A brush unit in a floor robot swings on two steel pins, each lying in a slot that is open at the top. This piece closes the slot.

With the pin's axis as datum, in mm:

- The pin is 3 in diameter and must stay free to turn.
- The slot is 3.2 wide. The seat's flat top is 1.6 above the axis, 8 wide along the pin, and reaches from 3.6 ahead to 8.7 behind.
- A pilot for a 2.9 tapping screw, with a head of 5.5, is 5.5 behind the axis.
- When the owner clips a cover on from below, each pin pushes up with as much as 15 N.
- The same piece must fit left and right.
- Two in each robot make 120,000 a year.

The pin's top lies 1.5 mm above its axis and the seat 1.6 mm. A flat underside therefore holds the pin in and leaves 0.1 mm above it, with no groove to align.

That makes the piece a plain plate, 8 × 12.3 × 2 mm with 1 mm corners, the outline of its seat. It has one 3.3 mm hole. Being symmetrical across the pin, it fits both sides.

The 15 N acts 5.5 mm from the screw. Through the hole the section is (8 − 3.3) × 2² / 6 = 3.13 mm³, so the stress is 15 × 5.5 / 3.13 = 26 MPa at most. ABS bears that for a brief push, and the screw head covers this section. A flat two-plate mould makes it, without slides.

The part in CadQuery (millimetres):

```python
"""Pivot cap. Its underside lies on z = 0, which is 1.6 above the pin's axis; x runs along the pin and y ahead."""

import cadquery as cq

CLEAR = {2.2: 2.5, 2.9: 3.3}

SADDLE_SCREW = -5.5

y0, y1 = SADDLE_SCREW - 3.2, 3.6

cap = (
    cq.Workplane("XY")
    .center(0, (y0 + y1) / 2)
    .rect(8, y1 - y0)
    .extrude(2)
    .edges("|Z")
    .fillet(1)
    .faces(">Z")
    .workplane(origin=(0, SADDLE_SCREW, 0))
    .hole(CLEAR[2.9])
)

result = cap
```
